- Insert for a robot vacuum's dust bin. It spins dust out of the air, lets it fall into the bin, and leads the cleaned air to a filter.
- Datum: the bin's inside floor under the robot's centre; x right, y forward, z up.
- Bin inlet: 22 mm bore in the front wall at x −14, z 24; the wall's inner face is at y 39.
- Filter bay: right of x 7, between a wall at y −30.5 and the front wall. It must be sealed from the dust. The bin offers a 3 mm groove there from x 4.3 to 7.3. A curb 2 mm high on its floor takes the foot of a clean-air duct: inside the curb, x −52 to the groove, y −16.6 to 24.6.
- Lid seal at z 63. A slotted cap closes whatever carries the clean air at the top; its rim reaches 2.8 mm down the outside.
- Bin inside: x −98 to 22, y −49 to 39, without the corner left of x −64 and behind y −31.
- At least 0.25 litres must remain for dust.
- The user lifts it out and rinses it. 150,000 a year.

Air must enter along the wall to spin. The cyclone's axis therefore stands at x −35, 21 mm left of the inlet, and the inlet tunnel's outer side runs into the drum's inner face. The drum is 67 mm across and ends 4 mm under the lid seal, so dust thrown outward spills over its rim into the bin.

Clean air leaves by a centre tube about 28 mm across. Eighteen slots, 18 mm long and some 2.3 mm wide, stay open over 15 mm below the cap's rim. That gives about 630 mm², well over the inlet's 380. The tube opens under the raised floor into a duct 38 × 10.2 mm, 388 mm², which leads through the partition to the filter.

Drum, tube, duct and partition are one moulding, so only their edges on the bin and the lid can leak. A bare partition does so at its two upright edges: it narrows upward while the bin's walls and groove widen, so the gap beside it grows from 0.2 mm low down to 1.2 mm at the top. Both edges together leave some 70 mm², through which dusty air passes the tube by and reaches the filter. The partition therefore ends 1.2 mm shorter at each end and carries a self-adhesive strip of soft, skinned foam there, 3 mm thick and 2.5 mm wide, which the walls squeeze to 1.3 mm at the foot and 2.5 mm at the top. The strips run from the bin's floor to the lid seal, and their lower ends are cut at a slant, so that they don't catch on the bin's rim. The insert drops into the groove from above and comes out for rinsing. ABS is enough for these loads; a side core forms the inlet.

CAD program (CadQuery, mm):

```python
"""Cyclone. Cyclone wall, centre tube and partition. Dust spills over the wall; clean air runs under its floor to the filter.

Here z counts from the ground under the robot; the bin's inside floor, the brief's datum, is at z 18.8."""

from math import radians, tan
import cadquery as cq

CASE_WALL = 1.6
DRAFT = 0.7
BIN_FRONT = 41
BIN_Z = 17
BIN_RIM = 82
BIN_WALL = 1.8
CYCLONE_AT, CYCLONE_R, CYCLONE_Z, CYCLONE_TOP, FINDER_D, FINDER_TOP, PARTITION_X = (-35, 4), 33.5, 29, 78, 28, 79, 5
FILTER_WALL_Y, CLEAN_DUCT_X, CLEAN_DUCT_W = -31.8, -52, 38  # they part the clean air from 0.3 litres of dust
EDGE_CUT = 1.2  # off each end of the partition, for a foam strip 3 mm thick that seals it against the bin
INLET_X = -14
INLET_Z = 43
INLET_D = 22


def lean(z0, z1, draft=DRAFT):
    return abs(z1 - z0) * tan(radians(draft))


def slab(x0, x1, y0, y1, z0, z1, draft=DRAFT):
    """The rectangle at z0, narrowing toward z1."""
    width, depth, by = x1 - x0, y1 - y0, lean(z0, z1, draft)
    return (
        cq.Workplane("XY", origin=((x0 + x1) / 2, (y0 + y1) / 2, z0))
        .rect(width, depth)
        .workplane(offset=z1 - z0)
        .rect(width - 2 * by, depth - 2 * by)
        .loft(ruled=True)
    )


def post(x, y, d, z0, z1, draft=DRAFT):
    """d across at z0, narrowing toward z1."""
    cone = cq.Solid.makeCone(d / 2, d / 2 - lean(z0, z1, draft), abs(z1 - z0), cq.Vector(x, y, z0), cq.Vector(0, 0, z1 - z0))
    return cq.Workplane(obj=cone)


BIN_FLOOR = BIN_Z + BIN_WALL


def clean_duct(t, z0, z1, past=1.0):
    """The outside of the duct from the centre tube to the filter, or what lies t outside it."""
    x0, x1 = CLEAN_DUCT_X - t, PARTITION_X + past
    width = CLEAN_DUCT_W + 2 * (CASE_WALL + t)

    def section(by):
        return cq.Sketch().rect(x1 - x0 - 2 * by, width - 2 * by).vertices("<X").fillet(10 + t - by)

    return (
        cq.Workplane("XY", origin=((x0 + x1) / 2, CYCLONE_AT[1], z0))
        .placeSketch(section(0), section(lean(z0, z1)).moved(cq.Location(cq.Vector(0, 0, z1 - z0))))
        .loft(ruled=True)
    )


def cyclone_tunnel(t, far):
    half = INLET_D / 2 + t
    return slab(INLET_X - half - 0.3, INLET_X + half + 0.3, CYCLONE_AT[1], far, CYCLONE_Z, INLET_Z + half)


def cyclone_inlet(far):
    """The tunnel's bore, which widens toward the bin's inlet."""
    near, low, high = CYCLONE_AT[1] + 3, CYCLONE_Z + 1.9 + 0.5, INLET_Z + INLET_D / 2

    def section(by):
        return cq.Sketch().rect(INLET_D + 2 * by, high - low + 2 * by).vertices().fillet(1)

    return (
        cq.Workplane("XZ", origin=(INLET_X, near, (low + high) / 2))
        .placeSketch(section(-0.1), section(lean(near, far, 0.6) - 0.1).moved(cq.Location(cq.Vector(0, 0, near - far))))
        .loft(ruled=True)
    )


def partition(z):
    return slab(PARTITION_X - 0.6, PARTITION_X + 2.2, FILTER_WALL_Y + 1.35 + EDGE_CUT, front - EDGE_CUT, CYCLONE_Z, z, 0.55)


x, y = CYCLONE_AT
top, front = CYCLONE_Z + 1.8, BIN_FRONT - BIN_WALL - 0.15 - lean(CYCLONE_Z, BIN_RIM)
cyclone = (
    post(x, y, 2 * CYCLONE_R, CYCLONE_Z, CYCLONE_TOP)
    .union(cyclone_tunnel(1.6, front))
    .union(clean_duct(-0.1, CYCLONE_Z, top))
    .union(partition(BIN_RIM - 0.05))
    .union(clean_duct(-0.1, CYCLONE_Z, BIN_FLOOR))
    .union(partition(BIN_FLOOR))
    .cut(post(x, y, 2 * CYCLONE_R - 3.8, CYCLONE_TOP, top))
    .cut(cyclone_inlet(45))
    .union(post(x, y, FINDER_D + 1, top, FINDER_TOP, 0.55))
    .cut(clean_duct(-CASE_WALL, BIN_FLOOR, CYCLONE_Z, 5))
    .cut(post(x, y, FINDER_D - 2.6, FINDER_TOP, CYCLONE_Z - 1, 0.55))
)

slot = slab(x + FINDER_D / 2 - 3, x + FINDER_D / 2 + 2, y - 1.3, y + 1.3, FINDER_TOP + 1, FINDER_TOP - 18)
for i in range(18):
    cyclone = cyclone.cut(slot.rotate((x, y, 0), (x, y, 1), i * 360 / 18))

result = cyclone
```
